This piece draws the back of a toy dinosaur between its neck and its battery holder, and steadies a cross rib there. All distances are ahead of the motor shaft or above it. It stands on a deck 2.5 mm thick whose top is at 16.4 mm, with two slots 4.9 x 2.4 mm in the middle line at 52 and 60 mm ahead. The cross rib, 2.5 mm thick, stands at 46.7 mm ahead, is 27.2 mm high in the middle, and is notched from below up to 22 mm. The holder begins at 38.7 mm ahead and rises to 31.2 mm; the neck's wall is at 70 mm. Two leads, 1.2 mm thick, pass along its right side. It bears no more than a child's hand, indoors. Yearly need: 20,000.

A flat upright plate is enough, because the piece only has to follow an outline and stand firmly. It is laser-cut from 2.5 mm plywood, which leaves the room beside it to the leads.

Two tabs, 5 mm long and 2.5 mm deep, press into the deck and end flush below it. They are 8 mm apart, so the plate can't turn.

A notch 2.4 mm wide, open at the top and reaching down to 22 mm, takes the cross rib. The rib's own notch ends at the same height, so the two halve together and hold each other upright. Below the notch, 5.6 mm of wood remains above the deck.

The upper edge climbs in a curve from the neck to about 27.8 mm. The rear end stops 39.8 mm ahead of the shaft, 1.1 mm clear of the holder.

The part in OpenSCAD (millimetres):

```openscad
// Spine.

$fn = 96;

T = 2.5;
GRIP = 0.1;  // a slot is this much smaller than its tab
SLIP = 0.3;  // play round a piece that is only trapped
TT_W = 22.5;  // gearbox width
RIB_V = (TT_W + SLIP + T) / 2;  // middle of a flat rib between the gearbox and the deck, above the motor shaft
DECK_V = RIB_V + T;
DECK_TOP = DECK_V + T / 2;
SPINE_TABS = [-60, -52];
SPINE_TAB = 5;
BACK_RIB_U = -46.7;
BACK_RIB_LAP_V = 22;
SPINE = [
    [[-65.3, DECK_TOP], [-65.9, 17.1], [-65.4, 18.3], [-62.5, 20.8], [-58.2, 23.7], [-53, 25.8], [-46, 27.3]],
    [[-39.8, 27.8]],
    [[-39.8, DECK_TOP]]
];

// Distance along the chords to point i.
function chord(p, i) = i == 0 ? 0 : chord(p, i - 1) + norm(p[i] - p[i - 1]);

// Tangent at point e of the cubic through it and its three neighbours n.
function end_tangent(p, t, e, n) = [1, 1, 1] * [
    for (a = [0:2])
        let (j = n[a], k = n[(a + 1) % 3], l = n[(a + 2) % 3])
            (p[j] - p[e]) / (t[j] - t[e])
            * (t[e] - t[k]) / (t[j] - t[k])
            * (t[e] - t[l]) / (t[j] - t[l])
];

// [c, g], where the tangent at point i is g - c * the tangent at point i + 1.
function sweep(p, t, i) =
    i == 0 ? [0, end_tangent(p, t, 0, [1, 2, 3])] :
    let (
        before = sweep(p, t, i - 1),
        h0 = t[i] - t[i - 1],
        h1 = t[i + 1] - t[i],
        r = 3 * (h1 / h0 * (p[i] - p[i - 1]) + h0 / h1 * (p[i + 1] - p[i])),
        d = 2 * (h0 + h1) - h1 * before[0]
    )
    [h0 / d, (r - h1 * before[1]) / d];

function tangent(p, t, i) =
    let (last = len(p) - 1)
    i == last ? end_tangent(p, t, last, [last - 1, last - 2, last - 3]) :
    let (s = sweep(p, t, i))
    s[1] - s[0] * tangent(p, t, i + 1);

// A smooth cubic curve through four or more points, without its last point.
function spline(p) =
    let (
        last = len(p) - 1,
        steps = ceil($fn / last),
        t = [for (i = [0:last]) chord(p, i)],
        m = [for (i = [0:last]) tangent(p, t, i)]
    )
    [
        for (i = [0:last - 1], k = [0:steps - 1])
            let (s = k / steps, h = t[i + 1] - t[i])
                p[i] * (1 + 2 * s) * pow(1 - s, 2)
                + m[i] * h * s * pow(1 - s, 2)
                + p[i + 1] * s * s * (3 - 2 * s)
                - m[i + 1] * h * s * s * (1 - s)
    ];

// A face inside straight and curved runs.
module outline(runs) {
    polygon([
        for (i = [0:len(runs) - 1])
            let (run = runs[i], following = runs[(i + 1) % len(runs)])
                each len(run) == 1 ? run : spline(concat(run, [following[0]]))
    ]);
}

module spine() {
    linear_extrude(height = T, center = true)
        difference() {
            union() {
                outline(SPINE);
                for (u = SPINE_TABS)
                    translate([u, DECK_V])
                        square([SPINE_TAB, T], center = true);
            }
            translate([BACK_RIB_U - (T - GRIP) / 2, BACK_RIB_LAP_V])
                square([T - GRIP, 10]);
        }
}

spine();
```
